Please design the lower handle of one-hand crimping pliers used in salt water; 20,000 a year. Datum: the handle rivet's axis, x toward the hand, y away from the other handle, z from the mid-plane.

- The other handle is 12.8 mm wide and turns 30° on the rivet, inside this one.
- A second rivet at x −14, y 12 carries a jaw tail 8 mm thick, which swings 22° inside this handle.
- Both rivets enter from the −z side. They need a 6 mm hole there and 5 mm opposite.
- A 5 mm lock pin slides along y = 0 between x 21 and x 13, and must stop at both ends.
- A spring leg of 1.6 mm wire presses outward from inside at x 70, its centre at y 21.4.
- A rubber grip is pushed on from the rear, from x 51 back. Its bore ends at x 161 and narrows 0.55° a side. It must not pull off.

Worst squeeze: 500 N at x 112, which puts 3.9 kN on the jaw rivet and 4.4 kN on the handle rivet.

The handle must be stiff, yet hollow for the jaw tail and the spring. A channel pressed from 2.28 mm stainless 420 does both. It is hardened and painted. Inside it is 8.24 mm wide, which leaves the tail 0.12 mm a side, and 0.1 mm once painted.

The other handle is wider than that, so the ears are pressed out 2.5 mm on each side. They stand 13.24 mm apart and clear it by 0.22 mm a side, and 0.18 mm once both handles are painted.

At 500 N the walls see about 160 MPa where they narrow behind the ears (500 N × 82 mm / 250 mm³). The ears also bend at their offset, so the sheet is hardened.

A 5.4 mm slot through both ears guides the lock pin, and its round ends stop it. The round back gives the spring leg a groove to settle in.

The shank tapers 0.55° a side from x 90, like the grip's bore. Three saw teeth on its free edges face their steep sides forward and hold the grip.

The model, in FreeCAD:

```python
"""Outer handle."""

from math import radians, sin, tan
import FreeCAD as App
import Part
from FreeCAD import Vector

THROUGH = 40  # past the side of any piece
LINK_X = 14
RIVET_Y = 12
RIVET_HOLE = 6
STUB_HOLE = 5
BORE_CHAMFER = 0.3
TAIL_T = 8
SLOT_R = 2.7
LOCKED_X = 13
FREE_X = 21
SHEET, CHANNEL_R = 2.28, TAIL_T / 2 + 0.12  # the paint leaves the tail 0.2 of play
BACK_Y = 24.5
BEND_Y = BACK_Y - SHEET - CHANNEL_R
TAPER_X, TAPER, HANDLE_END = 90, 0.55, 161  # the shank's end shares the draft of the grip's bore
NOSE = [(-11.5, 26, 0), (-11.5, 20.5, 1.5), (-22, 17, 2.5), (-22, 9.5, 2.5), (-7.5, 3.5, 4)]
OUTER_EAR = [(-8, -7.5, 7.5), (27.5, -8.5, 3.5), (30, 7, 2)]
EDGE_X, EDGE_Y, EDGE_RISE, KNEE_X = 35, 7, 2.5, 115  # the shank's free edges rise by so many degrees as far as a knee
BARB_XS, BARB = (75, 88, 101), [(0, 0, 1.2), (0.8, -0.6, 1.2), (8, 0, 1.2)]  # saw teeth that keep the grip on
EDGE = [(EDGE_X, 0, 0), *[(x + dx, dy, r) for x in BARB_XS for dx, dy, r in BARB], (KNEE_X, 0, 40)]
SHANK = [*[(x, EDGE_Y + (x - EDGE_X) * tan(radians(EDGE_RISE)) + dy, r) for x, dy, r in EDGE],
         (HANDLE_END, 17, 0), (HANDLE_END, 26, 0)]
SWELL_X, SWELL_Y, SWELL_CORNERS = (-13.5, 33), 15, (16, 10)  # foot of the outer handle's pressed-out ears
SWELL_H, SWELL_SLOPE, SWELL_R = 2.5, 28, 4  # they clear the inner handle's walls
SIDE_Z = CHANNEL_R + SHEET
EAR_Z = SIDE_Z + SWELL_H
OUTER_HOLES = [(0, 0, -EAR_Z, STUB_HOLE), (-LINK_X, RIVET_Y, -SIDE_Z, STUB_HOLE)]
GRIP_END = 167
LIP_X = 51


def rounded(corners, z):
    """The face inside an outline."""
    points = [Vector(x, y, z) for x, y, _ in corners]
    bends = []
    for i, (_, _, r) in enumerate(corners):
        point = points[i]
        back = (points[i - 1] - point).normalize()
        ahead = (points[(i + 1) % len(points)] - point).normalize()
        half = back.getAngle(ahead) / 2
        middle = point + (back + ahead).normalize() * (r / sin(half) - r)
        bends.append((point + back * (r / tan(half)), middle, point + ahead * (r / tan(half)), r))
    edges = []
    last = bends[-1][2]
    for start, middle, end, r in bends:
        edges.append(Part.LineSegment(last, start).toShape())
        if r:
            edges.append(Part.Arc(start, middle, end).toShape())
        last = end
    return Part.Face(Part.Wire(edges))


def channel(grow):
    """The room inside the handle, grown all round; it widens at the ears."""
    radius, shift = CHANNEL_R + grow, grow * tan(radians(SWELL_SLOPE / 2))
    front, rear, top = SWELL_X[0] - shift, SWELL_X[1] + shift, SWELL_Y + shift

    def section(x, r):
        low = BEND_Y - 2 * THROUGH
        return Part.Wire([
            Part.makeLine(Vector(x, low, -r), Vector(x, BEND_Y, -r)),
            Part.Arc(Vector(x, BEND_Y, -r), Vector(x, BEND_Y + r, 0), Vector(x, BEND_Y, r)).toShape(),
            Part.makeLine(Vector(x, BEND_Y, r), Vector(x, low, r)),
            Part.makeLine(Vector(x, low, r), Vector(x, low, -r)),
        ])

    def swell_outline(z, inset):
        return rounded([(front + inset, -THROUGH + inset, 0), (rear - inset, -THROUGH + inset, 0),
                        (rear - inset, top - inset, SWELL_CORNERS[1] + shift - inset),
                        (front + inset, top - inset, SWELL_CORNERS[0] + shift - inset)], z).OuterWire

    swell = Part.makeLoft([swell_outline(radius, 0),
                           swell_outline(radius + SWELL_H, SWELL_H / tan(radians(SWELL_SLOPE)))], True, True)
    straight = Part.Face(section(-THROUGH, radius)).extrude(Vector(TAPER_X + THROUGH, 0, 0))
    length = GRIP_END - LIP_X
    tapered = Part.makeLoft([section(TAPER_X, radius),
                             section(TAPER_X + length, radius - length * tan(radians(TAPER)))], True, True)
    room = straight.fuse(tapered).fuse(swell).removeSplitter()

    side = next(face for face in room.Faces if len(face.Wires) == 2)
    foot = min(side.Wires, key=lambda wire: wire.BoundBox.DiagonalLength)
    room = room.makeFillet(SWELL_R + SHEET - grow, foot.Edges)
    crown = max(room.Faces, key=lambda face: face.CenterOfMass.z)
    room = room.makeFillet(SWELL_R + grow, crown.Edges)
    half = room.common(Part.makeBox(8 * THROUGH, 2 * THROUGH, THROUGH, Vector(-2 * THROUGH, -THROUGH / 2, 0)))
    return half.fuse(half.mirror(Vector(0, 0, 0), Vector(0, 0, 1))).removeSplitter()


def rivet_holes(x, y, z, far):
    """A rivet's holes: chamfered for its shank in the wall whose face lies at z, and `far` across in the other."""
    r = RIVET_HOLE / 2
    profile = [(0, -THROUGH), (r + BORE_CHAMFER, -THROUGH), (r + BORE_CHAMFER, z), (r, z + BORE_CHAMFER),
               (r, 0), (far / 2, 0), (far / 2, THROUGH), (0, THROUGH), (0, -THROUGH)]
    face = Part.Face(Part.makePolygon([Vector(x + dx, y, h) for dx, h in profile]))
    return face.revolve(Vector(x, y, 0), Vector(0, 0, 1), 360)


# A channel of one thickness, cut to the handle's outline
outline = rounded(NOSE + OUTER_EAR + SHANK, -THROUGH).extrude(Vector(0, 0, 2 * THROUGH))
part = channel(SHEET).cut(channel(0)).common(outline)

slot = Part.Face(Part.Wire([
    Part.makeLine(Vector(LOCKED_X, -SLOT_R, -EAR_Z), Vector(FREE_X, -SLOT_R, -EAR_Z)),
    Part.Arc(Vector(FREE_X, -SLOT_R, -EAR_Z), Vector(FREE_X + SLOT_R, 0, -EAR_Z),
             Vector(FREE_X, SLOT_R, -EAR_Z)).toShape(),
    Part.makeLine(Vector(FREE_X, SLOT_R, -EAR_Z), Vector(LOCKED_X, SLOT_R, -EAR_Z)),
    Part.Arc(Vector(LOCKED_X, SLOT_R, -EAR_Z), Vector(LOCKED_X - SLOT_R, 0, -EAR_Z),
             Vector(LOCKED_X, -SLOT_R, -EAR_Z)).toShape(),
])).extrude(Vector(0, 0, 2 * EAR_Z))
part = part.cut(slot)
for x, y, z, far in OUTER_HOLES:
    part = part.cut(rivet_holes(x, y, z, far))

result = part.removeSplitter()
Part.show(result)
```
